Eight curved beams of a spherical cage meet at this node, 45 degrees apart, and one end of a drive module plugs into it from inside. Take the node's axis through the ball's centre, with heights measured from a plane 177 mm out.

Each beam is 6 mm wide and fills radius 180 to 190. It ends 16.2 mm from the axis. Its underside is cut away up to height 5 as far as 20.4 mm out, and a window 4.4 long and 3.4 high goes through it, centred 28.5 mm out at height 5.5. Beams go in from outside, without tools, and must come out again.

The module's boss is 24 mm across and 8 long, from height 0, with four radial grooves in its end, each in line with a beam, 2.9 wide and 2.3 deep from 5.5 mm out, and an M4 thread on the axis. Film covers the outside, so stay smooth and within radius 190. Worst load: 500 N outward, when the module's weight hits its stop. Thirty a year.

The beams should click in and be prised out, so the node needs springs, and sintered PA12 gives them without supports or tooling. It is a star 72 mm across with eight forks.

Each slot is 6.4 mm wide and lined by two fingers, 1.6 mm thick and 20 mm long. Their barbs stand 0.9 mm out, so a beam with 0.2 mm of play pushes each aside by 0.7 mm. With the barb 12.5 mm from the root, the strain is 1.5 × 1.6 × 0.7 / 12.5² = 1.1 %. Behind each finger is a gap of 1.2 to 2 mm. A ledge under each beam's tip takes the outward load, 500 / (8 × 3.8 × 4.4) = 3.7 MPa; the barbs' flat undersides stop the beam lifting.

The socket is 24.3 mm across, with four keys 2.6 mm wide against twisting. One countersunk M4 screw takes the pull. The top follows radius 190 and the screw head is sunk, so the film lies smooth.

The part in CadQuery (millimetres):

```python
"""Primary hub."""

from math import sqrt
import cadquery as cq

CAGE_R = 190
BEAM_W = 6
BEAM_PLAY = 0.2
HUB_Z = 177  # from the ball's centre to a hub's underside
PRIMARY_R, PRIMARY_ARM, PRIMARY_WAYS = 36, 20, 8
SLOT_W, SLOT_END = BEAM_W + 2 * BEAM_PLAY, 16
FINGER_T, FINGER_GAP, FINGER_TIP_GAP = 1.6, 1.2, 2  # snap fingers line each slot, with room to swing clear of the beam
BARB_AT, BARB_L, BARB_Z, BARB_H, BARB_OUT = 28.5, 4, 4, 3, 0.9
LEDGE_L, LEDGE_W, LEDGE_H = 4, 4.4, 5  # seat under a beam's tip
BOSS_D, BOSS_H, BOSS_PLAY = 24, 8, 0.3  # the drive module's boss, and the socket's play on its diameter
CROSS_KEY_W, CROSS_KEY_H, CROSS_KEY_FROM = 2.6, 2, 5.5
HUB_FLAT_Z = sqrt(CAGE_R**2 - (BOSS_D / 2) ** 2) - HUB_Z
HUB_SCREW_Z = HUB_FLAT_Z - 0.2
M4_CLEAR = 4.5
M4_SINK = 8.96
PRINT_LEAD = 0.5

radius = PRIMARY_R
arm = PRIMARY_ARM
ways = PRIMARY_WAYS

back = SLOT_W / 2 + FINGER_T
gaps = (
    cq.Workplane("XY")
    .polyline([(SLOT_END, back), (radius, back), (radius, back + FINGER_TIP_GAP), (SLOT_END, back + FINGER_GAP)])
    .close()
    .extrude(HUB_FLAT_Z)
    .mirror("XZ", union=True)
    .val()
)
slots = (
    cq.Workplane("XY")
    .polarArray(SLOT_END, 0, 360, ways)
    .box(radius, SLOT_W, HUB_FLAT_Z, centered=(False, True, False))
)
star = (
    cq.Workplane("XY")
    .polarArray(radius / 2, 0, 360, ways)
    .box(radius, arm, HUB_FLAT_Z, centered=(True, True, False))
    .cut(slots)
    .cut(cq.Workplane("XY").polarArray(0, 0, 360, ways).eachpoint(lambda loc: gaps.moved(loc), True))
    .intersect(cq.Workplane("XZ", origin=(0, 0, -HUB_Z)).sphere(CAGE_R))
)
ledges = (
    cq.Workplane("XY")
    .polarArray(SLOT_END, 0, 360, ways)
    .box(LEDGE_L, LEDGE_W, LEDGE_H, centered=(False, True, False))
)
star = star.union(ledges)

wall = SLOT_W / 2
pair = (
    cq.Workplane("YZ", origin=(BARB_AT, 0, 0))
    .polyline([(wall - BARB_OUT, BARB_Z), (wall, BARB_Z), (wall, BARB_Z + BARB_H), (wall - BARB_OUT, BARB_Z + 0.8)])
    .close()
    .extrude(BARB_L / 2, both=True)
    .mirror("XZ", union=True)
    .val()
)
star = star.union(cq.Workplane("XY").polarArray(0, 0, 360, ways).eachpoint(lambda loc: pair.moved(loc), True))

# socket for a boss, with its cross key
star = star.cut(cq.Workplane("XY").circle((BOSS_D + BOSS_PLAY) / 2).extrude(BOSS_H))
star = star.faces("<Z").edges("%CIRCLE").chamfer(PRINT_LEAD)
cross_key = (
    cq.Workplane("XY", origin=(0, 0, BOSS_H - CROSS_KEY_H))
    .polarArray(CROSS_KEY_FROM + BOSS_PLAY, 0, 360, 4)
    .box(BOSS_D / 2 - CROSS_KEY_FROM + 1, CROSS_KEY_W, CROSS_KEY_H, centered=(False, True, False))
)
star = star.union(cross_key)

# the screw's head sits just below the flat
screw = cq.Workplane("XY", origin=(0, 0, HUB_SCREW_Z))
star = star.cut(screw.circle(M4_SINK / 2).extrude(1))
star = star.copyWorkplane(screw).pushPoints([(0, 0)]).cskHole(M4_CLEAR, M4_SINK, 90)

result = star
```
